- Mounts a motor on the flank of a pulley housing and encloses the coupling.
- Datum: the housing's flank, heights outward.
- Housing: round recess 46 mm across and 3 deep, with four M3 threads on a 36 mm circle in its floor. Just under that floor lies a bearing, 28 mm outside, whose outer ring this part must keep in.
- Pulley shaft: 8 mm, ends at height 16.5.
- Motor: NEMA 23 flange, 57 mm square, pilot 38.1 × 1.6 mm, four 5 mm holes on a 47.14 mm square, shaft 8 × 22 mm.
- Coupling: 25 mm across, 30 long, with a 10 mm hub at each end. Each hub's clamp screw sits 5 mm from the end and is tightened from the side, after the motor is on.
- Torque up to 2 N m; motor up to 1.3 kg, overhanging sideways.
- 300 a year.

Everything here must share one axis, so the part is a turned barrel with a square motor flange. The barrel, 45.9 mm across, pilots in the housing's recess. Its end has a lip with a 25 mm bore that keeps the bearing's outer ring in. Above the lip the bore opens to 27 mm, 1 mm clear of the coupling.

The motor face lies at height 46. That puts the end of the motor shaft at 24, 7.5 mm from the pulley shaft, and the coupling fits between heights 7 and 37. Each clamp screw, at 12 and 32, has its own round key hole of 8 mm. One window over both, 14 × 28 mm, would let a finger reach the turning coupling about 10 mm inside. ISO 13857 asks for 5 mm behind a round hole of up to 8 mm, and the coupling lies over 10 mm in, so it is enclosed with no cover to refit.

The screws lie 8.2 mm beside the axis, on opposite sides because the hubs face each other. The key holes are offset to match and slant 30° either way, which leaves 2.2 mm of wall beside the nearest counterbore. The 2.5 mm key stands in the lower screw while the motor goes on, so the coupling can't slide out of reach. Once that screw is tight, the shaft is turned to bring the upper one to its hole.

Four long M3 screws go down counterbored holes in the barrel wall, so they are tightened before the motor covers them. The flange is 7 mm thick and tapped M4 for the motor, with a 38.2 mm register for its pilot. Flange and key holes are milled after turning.

CAD program (FreeCAD, mm):

```python
"""Motor adapter. z = 0 is the flank of the housing; the barrel pilots in its recess and holds the bearing."""

import math
import FreeCAD as App
import Part
from FreeCAD import Vector

MODULE_WIDTH = 45
SIDE = MODULE_WIDTH / 2
PULLEY_WIDTH = 21
BEARING_WIDTH = 7
END_FLOAT = 0.3
FLANGE_WIDTH = 1.85
BEARING_Y = PULLEY_WIDTH / 2 + FLANGE_WIDTH
RECESS_Y = BEARING_Y + BEARING_WIDTH + END_FLOAT / 2
COVER_RELIEF = 25
COVER_PCD = 36
COVER_T = SIDE - RECESS_Y
COVER_HOLES = [(COVER_PCD / 2 * math.cos(a), COVER_PCD / 2 * math.sin(a)) for a in map(math.radians, range(45, 360, 90))]
ADAPTER_D, ADAPTER_LENGTH, ADAPTER_FLANGE, ADAPTER_BORE, ADAPTER_SEAT = 45.9, 46, 7, 27, 21
ADAPTER_LIP = 4
CLAMP_SCREW_X = 8.2  # from the coupling's axis
KEY_HOLE, KEY_HOLES_Z, KEY_SLANT = 8, (12, 32), 30  # too small for a finger to reach the coupling
MOTOR = 57
MOTOR_CORNER = 4.5
MOTOR_HOLES = 47.14
REGISTER_D, REGISTER_DEPTH = 38.2, 2
CLEARANCE = {3: 3.4, 4: 4.5, 5: 5.5, 6: 6.6, 8: 9}
ADAPTER_COUNTERBORE = 6
LEAD_IN = 0.3


def corners(width, height):
    return [(i * width / 2, j * height / 2) for i, j in ((1, 1), (-1, 1), (-1, -1), (1, -1))]


def disc(d, z0, z1, centre=(0, 0)):
    return Part.makeCylinder(d / 2, z1 - z0, Vector(*centre, z0))


def slab(width, height, radius, z0, z1):
    box = Part.makeBox(width, height, z1 - z0, Vector(-width / 2, -height / 2, z0))
    upright = [e for e in box.Edges if e.BoundBox.ZLength > (z1 - z0) / 2]
    return box.makeFillet(radius, upright)


def lead_in(d, z):
    return Part.makeCone(d / 2, d / 2 + LEAD_IN, LEAD_IN, Vector(0, 0, z - LEAD_IN))


adapter = disc(ADAPTER_D, -COVER_T, ADAPTER_LENGTH)
adapter = adapter.makeChamfer(0.5, [e for e in adapter.Edges if e.CenterOfMass.z < -COVER_T + 0.01])
flange = slab(MOTOR, MOTOR, MOTOR_CORNER, ADAPTER_LENGTH - ADAPTER_FLANGE, ADAPTER_LENGTH)
adapter = adapter.fuse(flange).removeSplitter()

cuts = [
    disc(COVER_RELIEF, -COVER_T, ADAPTER_LENGTH),
    disc(ADAPTER_BORE, ADAPTER_LIP - COVER_T, ADAPTER_LENGTH),
    disc(REGISTER_D, ADAPTER_LENGTH - REGISTER_DEPTH, ADAPTER_LENGTH),
    lead_in(REGISTER_D, ADAPTER_LENGTH),
]
for p in COVER_HOLES:
    cuts.append(disc(CLEARANCE[3], -COVER_T, ADAPTER_LENGTH, p))
    cuts.append(disc(ADAPTER_COUNTERBORE, ADAPTER_SEAT, ADAPTER_LENGTH, p))
for p in corners(MOTOR_HOLES, MOTOR_HOLES):
    cuts.append(disc(4, ADAPTER_LENGTH - ADAPTER_FLANGE, ADAPTER_LENGTH, p))
for side, z in zip((-1, 1), KEY_HOLES_Z):  # the hubs face each other, so their screws lie on opposite sides
    start = Vector(side * CLAMP_SCREW_X, -ADAPTER_D / 2, z)
    key_hole = Part.makeCylinder(KEY_HOLE / 2, ADAPTER_D / 2, start, Vector(0, 1, 0))
    cuts.append(key_hole.rotated(Vector(0, 0, 0), Vector(0, 0, 1), -side * KEY_SLANT))

for tool in cuts:
    adapter = adapter.cut(tool)

result = adapter.removeSplitter()
Part.show(result)
```
